We need the near side frame of a bench-top tray sealer, 1,500 a year. It stands on the feet and carries hinge, mould and closing rollers. Datum: x forward from the frame's heel, z up from the bench, y inward from the outer face.

- M5 screws through the side into cross rods, at x, z: hinge (-85, 141), roller (260, 98), ties (-24, 51) and (344.5, 31.5).
- Mould: seat at z 119, M4 screws at x 91 and 215, y 18.
- Feet: underside at z 15, M5 at x 10 and 359, y 13.
- Roll rail: lies against the inner face, M5 at (46, 31.5).
- Two more M5 clearance holes, at (11, 31.5), in line with one in the rail, and at (-80, 121). Both stay empty in the finished machine.

When the machine is shut, the mould pushes down with 345 N, the roller pulls up with 240 N and the hinge with up to 140 N. Film passes inside the mould seat from y 25 on. The kitchen is damp, and the frame is wiped daily.

All the forces act close to one plane, the mould's 18 mm inside the outer face and the roller's about 5 mm outside it. The mould and the cross rods, which join the two side frames, take up the tilt, so one folded sheet can close the load path: 2 mm 304, laser-cut, folded and brushed. At this volume a press tool would not pay.

An upright, 60 mm wide measured level, leans back 45° to reach the hinge behind the heel. Two rails run forward from it, with a window between them. Flanges 24 mm wide give the mould and feet their seats and stay 1 mm clear of the film.

The upper rail works hardest at the rear mould screw: 240 N x 169 mm - 172 N x 124 mm = 19 N m. On a section of about 440 mm³ that is 44 MPa, and still under 50 with the screw hole. Across the flange it is more: 172 N x 14 mm from screw to bend = 2.4 N m, which on some 40 mm of its length makes 90 MPa, still under half the yield of 304.

A sloping nose flange is folded from the ends of both rails and ties them together. Its bend starts at z 34, so that the punch clears the foot flange. Inside bend radii are 2 mm. Rod holes are 5.5 mm, for M5 with room to line up.

The model, in OpenSCAD:

```openscad
// Near frame.

$fn = 96;
eps = 0.01;

SIDES = [-1, 1];  // rear, front
CLEAR = [[3, 3.4], [4, 4.5], [5, 5.5], [6, 6.6], [8, 9]];  // clearance holes
T = 2;
BEND = 2 * T;  // outside radius
FRAME_Y = 135;
BASE = 15;
DECK = 119;
FLANGE = 24;
UPRIGHT_W = 60;
UPRIGHT_TOP = 156;
NOSE_X = 389;
FLANGE_END = 375;
NOSE_BEND = 34;  // the nose's bend starts at this height, so that its punch clears the foot's flange
WINDOW = [47, 89.5];
NOSE_ENDS = [24, 112];
NOSE_W = [125, 9];
NOSE_NOTCH = 8;
HINGE = [-85, 141];
ROLLER = [260, 98];
ROD_Z = 31.5;
TIE_RODS = [[-24, 51], [344.5, ROD_Z]];
RAIL_SCREW = [46, ROD_Z];
RAIL_HOLE = [11, ROD_Z];
UPRIGHT_HOLE = [-80, 121];
FEET_X = [-238, 10, 359];
FOOT_Y = 122;
TRAY_X = 153;
MOULD_SCREWS = [124, 234];

// The point at height z on the 45 degree line that leaves the frame's underside at x.
function lean(x, z) = [x - (z - BASE), z];

function unit(v) = v / norm(v);

// The arc of radius r that rounds the corner p between its neighbours a and b.
function fillet(a, p, b, r) =
    let (
        u = unit(a - p),
        v = unit(b - p),
        half = acos(u * v) / 2,
        centre = p + unit(u + v) * r / sin(half),
        middle = atan2(-u[1] - v[1], -u[0] - v[0]),
        sweep = sign(cross(u, v)) * (90 - half),
        n = ceil(abs(sweep) * $fn / 180)
    )
    [for (i = [0:n]) let (t = middle + sweep * (1 - 2 * i / n)) centre + r * [cos(t), sin(t)]];

low = BASE + BEND;
high = DECK - BEND;
nose = NOSE_X - BEND * sqrt(2);
stations = [for (z = [NOSE_BEND, WINDOW[0], WINDOW[1], NOSE_ENDS[1]]) (z - NOSE_ENDS[0]) * sqrt(2)];
root = lean(nose, NOSE_ENDS[0]);
deck = [lean(UPRIGHT_W, high)[0] + T, lean(nose, high)[0] - T];

tips = [lean(0, UPRIGHT_TOP), lean(UPRIGHT_W, UPRIGHT_TOP)];
window = [for (z = WINDOW) lean(UPRIGHT_W, z)];

// A sheet's bend along x, from the upright web at y = 0 to a flange at z = 0.
module bend(x0, x1) {
    inside = BEND - T;
    step = 360 / $fn;
    translate([x0, BEND, BEND])
        rotate([90, 0, 90])
            linear_extrude(x1 - x0)
                polygon(concat(
                    [for (a = [180:step:270]) BEND * [cos(a), sin(a)]],
                    [[eps, -BEND], [eps, -inside]],
                    [for (a = [270:-step:180]) inside * [cos(a), sin(a)]],
                    [[-inside, eps], [-BEND, eps]]
                ));
}

module web() {
    translate([0, T, 0])
        rotate([90, 0, 0])
            linear_extrude(T)
                difference() {
                    polygon(concat(
                        [lean(0, low), lean(nose, low), lean(nose, WINDOW[0])],
                        fillet(lean(nose, WINDOW[0]), window[0], window[1], 8),
                        fillet(window[0], window[1], lean(nose, WINDOW[1]), 2),
                        [lean(nose, WINDOW[1]), lean(nose, high), lean(UPRIGHT_W, high)],
                        fillet(lean(UPRIGHT_W, high), tips[1], tips[0], 8),
                        fillet(tips[1], tips[0], lean(0, low), 8)
                    ));
                    for (p = concat([HINGE, ROLLER], TIE_RODS, [RAIL_SCREW, RAIL_HOLE, UPRIGHT_HOLE]))
                        translate(p) circle(d = lookup(5, CLEAR));
                }
}

// The bend and flange under an upright web whose outer face is y = 0.
module foot_flange(x0, x1, width, mitre = 3) {
    linear_extrude(T)
        difference() {
            polygon([[x0, BEND], [x1, BEND], [x1, width - mitre], [x1 - mitre, width], [x0, width]]);
            for (i = [1, 2])
                translate([FEET_X[i], FRAME_Y - FOOT_Y]) circle(d = lookup(5, CLEAR));
        }
    bend(x0, x1);
}

module deck_flange() {
    linear_extrude(T)
        difference() {
            translate([deck[0], BEND]) square([deck[1] - deck[0], FLANGE - BEND]);
            for (s = SIDES)
                translate([TRAY_X + s * MOULD_SCREWS[0] / 2, FRAME_Y - MOULD_SCREWS[1] / 2])
                    circle(d = lookup(4, CLEAR));
        }
    bend(deck[0], deck[1]);
}

module wing() {
    s1 = stations[1];
    s2 = stations[2];
    s3 = stations[3];
    linear_extrude(T)
        polygon(concat(
            [[0, BEND], [s1, BEND], [s1 + NOSE_NOTCH, NOSE_NOTCH], [s2 - NOSE_NOTCH, NOSE_NOTCH],
             [s2, BEND], [s3, BEND], [s3, NOSE_W[1]]],
            fillet([s3, NOSE_W[1]], [0, NOSE_W[0]], [0, BEND], 5)
        ));
}

// the nose flange hangs on the ends of both rails
module nose_flange() {
    bend(stations[0], stations[1]);
    bend(stations[2], stations[3]);
    wing();
}

union() {
    web();
    translate([0, 0, BASE])
        foot_flange(lean(0, low)[0] + T, FLANGE_END, FLANGE);
    translate([0, 0, DECK])
        mirror([0, 0, 1])
            deck_flange();
    translate([root[0], 0, root[1]])
        rotate([0, -135, 0])
            translate([0, 0, -BEND])
                nose_flange();
}
```
